The front half of a spa robot's dome opens by 100° for the filter, and through it the owner must see how full the filter is. With y behind the rear axle and z above the floor, it rests on an oval rim 184 mm wide that starts at y -144, z 95 and rises 10° rearwards, turns on 3 mm pins at y -149, z 96.5 (24 to 32 mm each side of the middle), and continues the fixed rear hood, which stands 90 mm over the rim, at a seam through y -37, z 115 that leans back 3°; the hood's sealing lip reaches 4 mm past the seam under the lid, 2.45 mm inside the common outer skin. A latch presses down at y -38, z 205.5, against 6 N when the robot is turned over with a full filter, and the yearly need is 30,000.

Seeing the filter decides the material: clear polycarbonate, which is also tough, from a polished mould.

The lid is a shell of 2.2 mm that follows the hood's outline. The hood's lip lies 2.45 mm inside the outer skin, so 0.25 mm of play is left and little water slips past the filter at the seam. The lid's edge stops 0.4 mm short of the hood, so the two don't rub.

Two knuckles, each 8 mm wide, run on the 3 mm pins in holes of 3.2 mm. They are joined to the shell by solid webs, and side pins in the mould form their holes.

The dome's top is about 2 mm lower than the latch. A rib 24 mm wide and 2 mm thick makes up the difference: the latch presses on it, and a finger lifts the lid by it. The mould is also filled there, which keeps the gate's mark off the clear surface.

The model, in FreeCAD:

```python
"""Lid."""

import math
import FreeCAD as App
import Part
from FreeCAD import Vector


def slope(angle):
    return math.tan(math.radians(angle))


SIDES = (-1, 1)
SHELL = 2.2
PLAN_Y, BELT_Z, BELT_SLOPE = -34, 95, 10
BELT_PLAN = (-144, 75, 92, 4, 6)  # front, rear, half width, fullness in front and behind
DOME_HIGH, DOME_FULL, DOME_TAIL = 90, 3.2, 1.5
SPLIT_AT, SPLIT_LEAN, SEAM = (0, -37, 115), -3, 0.4
HINGE = (-149, 96.5)
HINGE_X = 24
HINGE_WIDE = 8
HINGE_R = 3.6
HINGE_PIN = 3
LATCH_AT = (0, -20)
LATCH_Z = 205.5
LATCH_REACH = 21
FAR = 400


def lean(depth, angle):
    return abs(depth) * slope(angle)


def belt_z(y):
    return BELT_Z + (y - BELT_PLAN[0]) * slope(BELT_SLOPE)


def half_space(at, tilt, lift=0):
    """A large block on the plane through that point, tilted about x and lifted along its normal."""
    block = Part.makeBox(2 * FAR, 2 * FAR, FAR, Vector(-FAR, -FAR, lift))
    block.Placement = App.Placement(Vector(*at), App.Rotation(Vector(1, 0, 0), tilt)) * block.Placement
    return block


def rib(x, y, root, tip, draft):
    """A drafted rib or slot from height root to height tip, where it lies between the limits x and y."""
    wires = []
    for z, grow in ((root, lean(tip - root, draft)), (tip, 0)):
        x0, x1 = x[0] - grow, x[1] + grow
        y0, y1 = y[0] - grow, y[1] + grow
        wires.append(Part.makePolygon([
            Vector(x0, y0, z), Vector(x1, y0, z), Vector(x1, y1, z), Vector(x0, y1, z), Vector(x0, y0, z)]))
    return Part.makeLoft(wires, True, True)


def plan(front, rear, half, full_front, full_rear, height, inset=0, count=22):
    """A full oval seen from above; height gives z for each y."""
    def point(t):
        ahead = math.sin(t) < 0
        power, reach = (full_front, PLAN_Y - front - inset) if ahead else (full_rear, rear - PLAN_Y - inset)
        norm = (abs(math.cos(t)) ** power + abs(math.sin(t)) ** power) ** (-1 / power)
        y = PLAN_Y + reach * norm * math.sin(t)
        return Vector((half - inset) * norm * math.cos(t), y, height(y))

    steps = 2 * count + 4
    points = [point(2 * math.pi * k / steps + math.pi / 2) for k in range(steps)]
    curve = Part.BSplineCurve()
    curve.interpolate(Points=points, PeriodicFlag=True, Parameters=[float(k) for k in range(steps + 1)])
    return Part.Wire(curve.toShape())


def dome(inset=0):
    """Lid and hood as one solid: full in front, falling away to the rear."""
    front, rear, half, *full = BELT_PLAN
    high, rows = DOME_HIGH - inset, []
    for share in (-0.08, 0.04, 0.16, 0.28, 0.4, 0.51, 0.61, 0.7, 0.78, 0.85, 0.905, 0.945, 0.973, 0.989, 0.997):
        wide, tail = ((1 - max(share, 0) ** n) ** (1 / n) - 0.022 * share * (1 - share) for n in (DOME_FULL, DOME_TAIL))
        tail += 0.04 * share**4
        round_off = [n - (n - 2.4) * max(share, 0) ** 6 for n in full]
        rows.append(plan(
            PLAN_Y - (PLAN_Y - front - inset) * wide,
            PLAN_Y + (rear - PLAN_Y - inset) * tail,
            (half - inset) * wide,
            *round_off,
            lambda y: belt_z(y) + high * share))
    return Part.makeLoft(rows, True, False, False, 8)


def dome_shell():
    shell = dome().common(half_space((0, 0, belt_z(0)), BELT_SLOPE))
    return shell.cut(dome(SHELL))


LATCH_PAD = (0, LATCH_AT[1] - LATCH_REACH + 3)

y, z = HINGE
lid = dome_shell().cut(half_space(SPLIT_AT, SPLIT_LEAN - 90, -SEAM))
# finger rib, which the latch bears on
lid = lid.fuse(rib((-12, 12), (LATCH_PAD[1] - 1, LATCH_PAD[1] + 1), LATCH_Z - 4.3, LATCH_Z, draft=3))

for s in SIDES:
    x = s * (HINGE_X + HINGE_WIDE / 2) - HINGE_WIDE / 2
    top = Vector(x, y, z + HINGE_R)
    low = Vector(x, y + math.sqrt(HINGE_R**2 - 0.9**2), z - 0.9)
    knuckle = Part.Arc(top, Vector(x, y - HINGE_R, z), low).toShape()
    leaf = Part.makePolygon([low, Vector(x, y + 6.6, z - 0.9), Vector(x, y + 6.6, z + 4.4), top])
    profile = Part.Face(Part.Wire([knuckle] + leaf.Edges))
    lid = lid.fuse(profile.extrude(Vector(HINGE_WIDE, 0, 0)))

lid = lid.cut(Part.makeCylinder((HINGE_PIN + 0.2) / 2, FAR, Vector(-FAR / 2, y, z), Vector(1, 0, 0)))

result = lid.removeSplitter()
Part.show(result)
```
